This cover closes the rear of a robot joint, over a circuit board and moving cables. 1,500 a year.

Datum: where the joint's axis crosses the housing's rim. The rim is the end of a 116 mm barrel, cut at 20° to square and rising toward 0°. Heights run along the axis.

- Three M2.5 threads parallel to the axis, on a 106 mm circle at 60, 180 and 300°. Each starts in a 4.8 mm flat recess, 1 mm below the rim at that spot.
- Screws: 4.5 mm heads with 4.7 mm sealing washers.
- A 1.5 mm foam gasket on the rim must be squeezed to 1.0 mm, no further.
- The 105 mm board inside, from 2.5 to 4.1 mm high, has notches of 5.2 mm radius round the three screw axes.
- Cables reach 29 mm high. Nothing may stand above 35 mm, where the joint swings past a hose connector.
- IP65, knocks, occasional spatter.

At 1,500 a year a mould pays, and PC-ABS takes knocks. The cap is a shell with 2.5 mm walls and 1° of draft. Its top is 33 mm up, rounded by 6 mm at the edge and dished by 1.2 mm. That keeps it over the cables and below the connector. Because of the slanted rim it is about 53 mm tall on one side and 11 mm on the other.

The screws must not crush the gasket. Three 4.6 mm feet therefore pass through it and stand in the housing's recesses. They stop the cap with 1.0 mm left for the foam, and they also locate it.

Each screw sits in a well with its floor 5 mm above the rim, so short screws do even on the tall side. The wells start at 5 mm diameter and widen by 0.6° per side for the mould. The tubes round them start at 8.4 mm and widen too; where the longest one passes the board, 0.7 mm is left to its notch. The sealing washers close the wells against water.

The model, in build123d:

```python
"""Large cap. The datum, where the joint's axis crosses the rim, is at z = 106; z = 0 is the housing's other end."""

import math
from types import SimpleNamespace as Sizes
from build123d import *

GAP = 0.5  # running gap between two links
CLEAR = {2: 2.4, 2.5: 2.9, 3: 3.4, 4: 4.5, 5: 5.5, 6: 6.6, 8: 9}
SEAM_SLOPE = 20  # the cap meets its housing on a slant
CAP_WALL, CAP_DRAFT, CAP_DISH = 2.5, 1, 1.2
CAP_ANGLES = (60, 180, 300)
CAP_TUBE = 8.4
CAP_BORE = 5
CAP_FLOOR = 5
CAP_FOOT = 4.6
GASKET_GAP = 1
SERVICE = 2.5  # thread of the cap, shield, standoff and plate screws
SHIELD = 8
BOARD = 1.6
CASE_LIP, CASE_GRIP = 3, 5  # the gear case's lip, and how far its screws and pins enter the housing
SHAFT_STOP = 1.2
READER, AIR_GAP = (14, 12, 3.2), 0.3  # the output encoder's reader


def module(**sizes):
    """A joint module's sizes, and its stations along the axis: z = 0 is the housing's mouth, the cap lies toward +z."""
    m = Sizes(**sizes)
    m.sleeve = m.dia - 2 * m.band_wall
    m.bearing_end = m.bearing_z + m.bearing_width
    m.case_z = m.bearing_end - GAP - CASE_LIP
    m.seat_z = m.case_z + m.case_flange
    m.case_length = m.case_flange + CASE_GRIP
    m.spline_z = m.bearing_end + m.cup_depth
    m.motor_z = m.spline_z + m.spline_width
    m.front_z = m.motor_z + 1.2
    m.wall_z = m.front_z + m.front[2] + 0.5
    m.stack_z = m.wall_z + 1 + m.overhang
    m.shield_z = m.stack_z + m.stack + m.overhang + 1
    m.deck_z = m.shield_z + SHIELD
    m.pin_z = m.deck_z + m.solenoid[2] / 2
    m.wheel_z = m.pin_z - m.wheel / 2
    m.board_z = m.deck_z + m.post
    m.headroom = m.post - 2.3  # under the tails of the board's pins
    m.rotor_end = m.deck_z + m.headroom
    m.plate_z = m.board_z + BOARD + m.post
    m.ring_z = m.plate_z - READER[2] - AIR_GAP
    m.shaft_start, m.shaft_end = SHAFT_STOP - m.flange_floor, m.plate_z
    m.nose, m.wheel_bore = m.front[0] - 1, m.rear[0] - 1
    m.tail = m.wheel_bore - 2 * m.ring_wall
    m.groove = 1.4 * m.cord  # a chamfer at the spigot's end squeezes the O-ring by a sixth
    m.collar_z = -(m.socket + GAP) / 2  # the coupling's screws lie 1.6 d from the ends of both spigot and sleeve
    m.notch, m.collar_flat = 1.5 * m.collar_pin + 0.5, 2 * m.collar_screw
    m.board = m.dia - 2 * m.wall - 3
    return m


LARGE = module(
    name="Large", dia=116, mouth=63, top=139, seam=106, band=12, cap_edge=6, cap_dish=88, cap_pcd=106,
    wall=4, band_wall=1.5, band_bore=110.6, counterbore=110, seat=96, ring_end=35, case_pcd=103, case_screw=3, case_count=12, case_flange=7, case_pin=4,
    spigot=100, spigot_bore=84, socket=13.5, link_bore=90, cord=1.5, collar_screw=4, collar_length=12, collar_sink=2.5, collar_count=20, collar_pin=4, pin_length=14,
    flange_floor=2.5, flange_fillet=3, hub=102, seal_width=4, flange_pilot=32, flange_pcd=54, flange_screw=5, flange_length=16, flange_count=8, dowel=4,
    bearing_z=6, bearing_width=16, bearing_od=96, rollers=72, roller=6, bearing_pcd=88, bearing_length=20, gear_screw=4, tie_pcd=90.3, tie_count=4, tie_angle=15, tie_thread=6.5,
    gear=25, ratio=120, spline_od=85, spline_width=10, spline_pcd=75, spline_count=16, teeth=63.5, cup_depth=21.8, case_bore=65,
    boss=44, boss_height=5.5, boss_bore=23, cup_pcd=33, cup_screw=6, cup_length=12, cup_thread=8.5, cup_count=8,
    stator=85, stack=13, overhang=5.5, rim=2.2, air=63, rotor_bore=51, motor_od=95.6, shield_pcd=90.5,
    front=(30, 42, 7), rear=(40, 52, 7), inner=(20, 32, 7), shaft_bore=17, rotor_shaft_bore=22, press=0.04,
    wheel=3, wheel_tip=54, wheel_root=47, ring_wall=0.75, slip=1.6, solenoid=(20, 12, 9), pin=4, stroke=3, spring=2, output_ring=38, key_angle=80,
    post=12, motor_plug=(12.6, 5.2, 16), power_wire=2.4, phase_wire=2, bush=6, liner=1,
    motor_pins=(3, 3.5, 1.8), peg=False, rated=120, peak=200,
    sockets={"branch power": (0, 28), "bus in": (31, 28), "motor encoder": (60, 28), "brake": (112, 41),  # angle, radius
             "shaft power": (135, 28), "output encoder": (172, 28), "motor": (240, 37), "bus out": (300, 28)})
UP = (Align.CENTER, Align.CENTER, Align.MIN)
DOWN = (Align.CENTER, Align.CENTER, Align.MAX)


def ring(pcd, angles, z=0.0, down=False):
    """Places on a bolt circle; each one's z axis points out of the face."""
    return [Rot(0, 0, a) * Pos(pcd / 2, 0, z) * Rot(180 * down, 0, 0) for a in angles]


def seam_height(m, x):
    return m.seam + x * math.tan(math.radians(SEAM_SLOPE))


def seam_plane(m, lift=0.0):
    return Plane(Pos(0, 0, m.seam) * Rot(0, -SEAM_SLOPE, 0)).offset(lift)


def cap_screws(m, lift=0.0):
    """Where each cap screw crosses the seam."""
    return [Pos(0, 0, seam_height(m, p.position.X) + lift) * p for p in ring(m.cap_pcd, CAP_ANGLES)]


def cap_body(m, wall=0.0):
    """The cap's drafted outside, or with a wall the room inside it, run on past the seam."""
    low = seam_height(m, -m.dia / 2)
    lean = math.tan(math.radians(CAP_DRAFT))
    with BuildPart() as dome:
        with Locations((0, 0, low - 5)):
            Cone(m.dia / 2 - wall + 5 * lean, m.dia / 2 - wall - (m.top - wall - low) * lean, m.top - wall - low + 5, align=UP)
        fillet(dome.edges().group_by(Axis.Z)[-1], m.cap_edge - wall)
        with Locations((0, 0, m.top - wall)):
            Cone(m.cap_dish / 2 + wall / 2 - 2, m.cap_dish / 2 + wall / 2, CAP_DISH, align=DOWN, mode=Mode.SUBTRACT)
        if wall:
            for tube in cap_screws(m, -3):
                tall = m.top - tube.position.Z
                with BuildSketch(Plane(tube * Pos(5, 0))):  # each tube runs square into the wall
                    SlotCenterToCenter(10, CAP_TUBE)
                extrude(amount=tall, taper=-0.6, mode=Mode.SUBTRACT)
    return dome.part


def cap_wells(m):
    """The drafted wells in which the cap's screws sit, with their holes."""
    with BuildPart() as wells:
        for seat in cap_screws(m, CAP_FLOOR):
            tall = m.top + 1 - seat.position.Z
            with Locations(seat):
                Cone(CAP_BORE / 2, CAP_BORE / 2 + tall * math.tan(math.radians(0.6)), tall, align=UP)
                Cone(CLEAR[SERVICE] / 2, CLEAR[SERVICE] / 2 + 0.1, CAP_FLOOR + 2, align=DOWN)
    return wells.part


def cap_feet(m):
    """They pass through the gasket, locate the cap in the housing's spot faces and stop its screws."""
    with BuildPart() as feet:
        with Locations(*cap_screws(m, -1)):
            Cone(CAP_FOOT / 2, CAP_FOOT / 2 + 0.05, 4, align=UP)
    return feet.part


m = LARGE

outside, room, wells, feet = cap_body(m), cap_body(m, CAP_WALL), cap_wells(m), cap_feet(m)
with BuildPart() as cover:
    add(outside)
    add(room, mode=Mode.SUBTRACT)
    split(bisect_by=seam_plane(m, GASKET_GAP))
    add(feet)
    add(wells, mode=Mode.SUBTRACT)

result = cover.part
```
